The tail skin of a flooded underwater vehicle is two half shells that meet along each side. Their free edges need a backing from inside that keeps them in line.

- Shells: ABS, 8 mm thick, 258.5 mm inside radius, with a 0.6 mm gap at the seam.
- Lengthwise, from the middle of the tail joint: a metal ring lies under the skin up to 50 mm, and the skin starts to taper at 670 mm.
- A block inside the hull has a flat 253 mm from the axis, reaching 50 mm above and below the seam.
- The part stays with the lower shell. The upper one must lift off freely.
- The seam passes no shear.
- Sea water to 6,000 m, where the shells shorten by about 0.6 %.
- Four a year.

The strip has to follow the shell as it shrinks. Over 618 mm the ABS shortens by 3.7 mm, which would load the bond of a metal strip, so this is ABS too. It is sawn from flat sheet and curved hot, with no mould. A laser would melt the edges and drive hydrogen cyanide out of the ABS.

It runs from 52 to 670 mm, 2 mm clear of the ring and ending where the skin begins to taper. The width of 40 mm puts about 20 mm behind each shell. The lower half is bonded, over some 12,000 mm², and the upper shell only rests against the other half.

The outside radius is 258.4 mm, which leaves 0.1 mm for the adhesive. Thickness comes from the flat inside: at 4 mm the strip's inner corners lie 253.6 mm out, 0.6 mm clear. At 5 mm they would touch.

The model, in FreeCAD:

```python
"""Tail seam strip. z runs aft along the hull's axis from the strip's forward end, which lies 52 mm aft of the middle of the tail joint."""

import math
import FreeCAD as App
import Part
from FreeCAD import Vector


HULL_R = 266.5
SKIN = 8
SKIN_R = HULL_R - SKIN
FIT = 0.1
TAIL_JOINT = 3530
TAPER_X = 4200
STRIP_W, STRIP_T = 40, 4  # doublers behind the side seams
RING_LEN = 50


def strip(r, thick, width, length):
    """Sheet bent to the hull, centred on +x."""
    span = math.degrees(width / (r + thick / 2))
    corners = [(r, 0), (r, length), (r + thick, length), (r + thick, 0), (r, 0)]
    section = Part.Face(Part.makePolygon([Vector(x, 0, z) for x, z in corners]))
    axis = Vector(0, 0, 1)
    return section.rotated(Vector(0, 0, 0), axis, -span / 2).revolve(Vector(0, 0, 0), axis, span)


STRIP_R, STRIP_END = SKIN_R - FIT - STRIP_T, RING_LEN + 2
STRIP_LEN = TAPER_X - TAIL_JOINT - STRIP_END


def make_tail_seam_strip():
    return strip(STRIP_R, STRIP_T, STRIP_W, STRIP_LEN)


result = make_tail_seam_strip()
Part.show(result)
```
